A spreader's flow lever ends in a bare steel strip, and the hand needs a knob there that reaches out to both sides. Make it from two identical pieces, one per face: 40,000 a year.

The strip is 4 mm thick and 19 mm wide, with a fully rounded tip. A 5.5 mm hole sits at the centre of the rounding, 9.5 mm from the end. Use that hole as datum. Each piece may stand up to 40 mm off the strip's face and measure up to 40 mm across.

Normal pulls are about 15 N, but a careless user shoves with 150 N. The knob must not spin on the lever. It is used with gloves, outdoors, with salt and fertiliser dust about.

A recess in each half, 1.8 mm deep and 19.4 mm wide, fits over the strip and its round tip, so the knob cannot spin. Two recesses take up 3.6 mm of the 4 mm strip: the halves clamp on steel, not on each other.

An M5 bolt through the lever's hole joins them. Its head and nut sit on 3 mm floors at the bottom of open wells, about 16 mm wide, so a socket can reach them. The wells also core out the grip and keep the walls even for moulding.

Each half stands 33.5 mm off the strip, so a gloved hand has about 70 mm to hold. The flange at the lever is 33 mm across and the tip 21.5 mm; twelve sloping ribs join the two and give grip.

I mould it in PP, which salt does not touch. Everything draws along one axis, so the tool needs no slides, and one cavity shape makes both halves.

CAD program (CadQuery, mm):

```python
"""Knob half."""

import cadquery as cq

PLAY = 0.2
M5_HOLE = 5.5
LEVER_W = 19
KNOB_L, KNOB_D, KNOB_TIP, KNOB_FLOOR, KNOB_FLANGE, KNOB_SKIRT, KNOB_RIBS = 33.5, 33, 21.5, 3, 2, 1.8, 12


def outline(corners):
    """A sketch from corners (x, y) or (x, y, radius)."""
    points = [c[:2] for c in corners]
    face = cq.Sketch().polygon(points + points[:1])
    for x, y, radius in (c for c in corners if len(c) == 3):
        face = face.reset().vertices(cq.selectors.NearestToPointSelector((x, y, 0))).fillet(radius)
    return face.reset()


def turned(corners):
    """A solid about Z from corners (r, z) or (r, z, radius)."""
    return cq.Workplane("XZ").placeSketch(outline(corners)).revolve(360, (0, 0, 0), (0, 1, 0))


# it bears on the lever at z = 0
knob = turned([(0, -KNOB_SKIRT), (KNOB_D / 2, -KNOB_SKIRT), (KNOB_D / 2 - 0.2, KNOB_FLANGE, 0.8), (KNOB_TIP / 2, KNOB_FLANGE),
               (KNOB_TIP / 2 - 0.5, KNOB_L, 1), (0, KNOB_L)])

rib = cq.Workplane("XY").placeSketch(*(
    cq.Sketch().rect(8, width).vertices().fillet(0.9).reset().moved(cq.Location((r - 8 / 2, 0, z)))
    for z, r, width in ((KNOB_FLANGE, KNOB_D / 2 - 1.1, 3), (KNOB_L - 2, KNOB_TIP / 2, 2.2))
)).loft()
for i in range(KNOB_RIBS):
    knob = knob.union(rib.rotate((0, 0, 0), (0, 0, 1), i * 360 / KNOB_RIBS))

knob = knob.cut(turned([(0, KNOB_FLOOR), (7.9, KNOB_FLOOR, 1), (8.3, KNOB_L), (0, KNOB_L)]))

slot_w = LEVER_W + 2 * PLAY
knob = knob.cut(cq.Workplane("XY").center(-KNOB_D, 0).slot2D(2 * KNOB_D + slot_w, slot_w).extrude(-KNOB_SKIRT))
knob = knob.cut(cq.Workplane("XY").circle(M5_HOLE / 2).extrude(KNOB_L))

result = knob
```
